Design the shaft that turns one driven wheel of a tunnel robot, 120 a year, with distances outward from the inner face of its inboard bearing. Two 6204 bearings (20 mm bore) lie at 0 to 14 and 22 to 36 with a spacer between, then comes a wheel hub with a 20 mm bore from 36 to 60, driven by a 6 × 6 × 18 key and held by a 3 mm washer and an 8 mm thin M16 × 1.5 nut, all behind the tyre's face at 74; from inboard a gearbox's 14 mm shaft, with a 5 mm key from -35 to -16, reaches to -10, and the gearbox's nose ends at -38. The tyre's middle, at 45.5, brings 800 N upward and 200 N sideways at a radius of 125 mm, and the peak torque is 35 N m in damp air.

The outer bearing's middle lies 16.5 mm inside the tyre's, so bending there is 800 × 0.0165 + 200 × 0.125 = 38 N m. On a 20 mm section that is 49 MPa, and the key seat sees about the same. Torque adds some 25 MPa. Heat-treated 42CrMo4 has ample margin and gives keys and thread a hard seat. It rusts in damp air, so the shaft is blackened and oiled, and the hub's seat and the thread are greased at assembly.

The inboard end is a 28 mm head. It is the shoulder for the first bearing, and it holds the gearbox's shaft in a 14 mm socket, 30 mm deep, with 4.7 mm of wall over the keyway. A 6 mm cross hole at the keyway's end gives the broach's chips somewhere to go.

The bearing journal is ground to 20.01 mm; the hub's seat is 19.96 mm, so the hub slides on by hand. The thread ends at 73, 2 mm outside the nut and 1 mm behind the tyre's face.

The model, in FreeCAD:

```python
"""Axle, with z outward. z = 0 lies 6 mm outboard of the brief's datum, so the inboard bearing starts at z = -6."""

import FreeCAD as App
import Part
from FreeCAD import Vector

SLIP = 0.04
TIGHT = 0.01
EDGE = 0.5  # lead-in on turned corners
KEY = 6  # DIN 6885, 6 x 6
KEY_IN_SHAFT = 3.5
DRIVE_SHAFT = 14
WHEEL_BEARING = (20, 47, 14)
WHEEL_BEARING_AT = (-6, 16)
AXLE_HEAD, AXLE_BACK, AXLE_SOCKET, AXLE_KEYWAY, AXLE_THREAD, AXLE_END = 28, -42, 30, (5, 9.3, 21), 16, 67
HUB_AT = WHEEL_BEARING_AT[1] + WHEEL_BEARING[2]
HUB_FACE = 54
HUB_KEY = (18, 41)
UP = Vector(0, 0, 1)
RIGHT = Vector(1, 0, 0)


def half_section(outside, inside, edge=EDGE):
    """Half the section of a turned piece, with its outer corners chamfered. Both sides are (diameter, z) with z rising."""
    ring = [Vector(d / 2, 0, z) for d, z in [*outside, *reversed(inside)]]
    points = []
    for a, b, c in zip([ring[-1], *ring], ring, [*ring[1:], ring[0]]):
        come, go = b - a, c - b
        size = min(edge, 0.4 * come.Length, 0.4 * go.Length)
        come.normalize()
        go.normalize()
        is_corner = b.x > 0 and size > 0.15 and come.cross(go).y < -0.99
        points += [b - come * size, b + go * size] if is_corner else [b]
    return Part.Face(Part.makePolygon([*points, points[0]]))


def steps(start, *lengths):
    """A stepped profile from start, through (diameter, end) pairs."""
    points = []
    for d, end in lengths:
        points += [(d, start), (d, end)]
        start = end
    return points


def key_seat(d, length, z):
    """The slot for a key, on the +x side of a shaft along z."""
    x = d / 2 - KEY_IN_SHAFT
    r = KEY / 2
    low, high = z - length / 2, z + length / 2
    p1, p2 = Vector(x, -r, low + r), Vector(x, -r, high - r)
    p3, p4 = Vector(x, r, high - r), Vector(x, r, low + r)
    slot = Part.Wire([
        Part.LineSegment(p1, p2).toShape(),
        Part.Arc(p2, Vector(x, 0, high), p3).toShape(),
        Part.LineSegment(p3, p4).toShape(),
        Part.Arc(p4, Vector(x, 0, low), p1).toShape(),
    ])
    return Part.Face(slot).extrude(RIGHT * KEY)


def keyway(reach, z0, z1, width=KEY):
    """The groove for a key, on the +x side of a bore along z."""
    return Part.makeBox(reach, width, z1 - z0, Vector(0, -width / 2, z0))


AXLE_PROFILE = (steps(AXLE_BACK, (AXLE_HEAD, WHEEL_BEARING_AT[0]), (WHEEL_BEARING[0] + TIGHT, HUB_AT - 1), (WHEEL_BEARING[0] - SLIP, HUB_FACE - 3), (AXLE_THREAD - 2.4, HUB_FACE), (AXLE_THREAD, AXLE_END)),
                steps(AXLE_BACK, (DRIVE_SHAFT, AXLE_BACK + AXLE_SOCKET), (0, AXLE_END)))

width, reach, depth = AXLE_KEYWAY
axle = half_section(*AXLE_PROFILE).revolve(Vector(0, 0, 0), UP, 360)
axle = axle.cut(keyway(reach, AXLE_BACK, AXLE_BACK + depth, width))
axle = axle.cut(Part.makeCylinder((width + 1) / 2, AXLE_HEAD / 2, Vector(0, 0, AXLE_BACK + depth + 1), RIGHT))  # room for the broach's chips
axle = axle.cut(key_seat(WHEEL_BEARING[0], *HUB_KEY))

result = axle.removeSplitter()
Part.show(result)
```
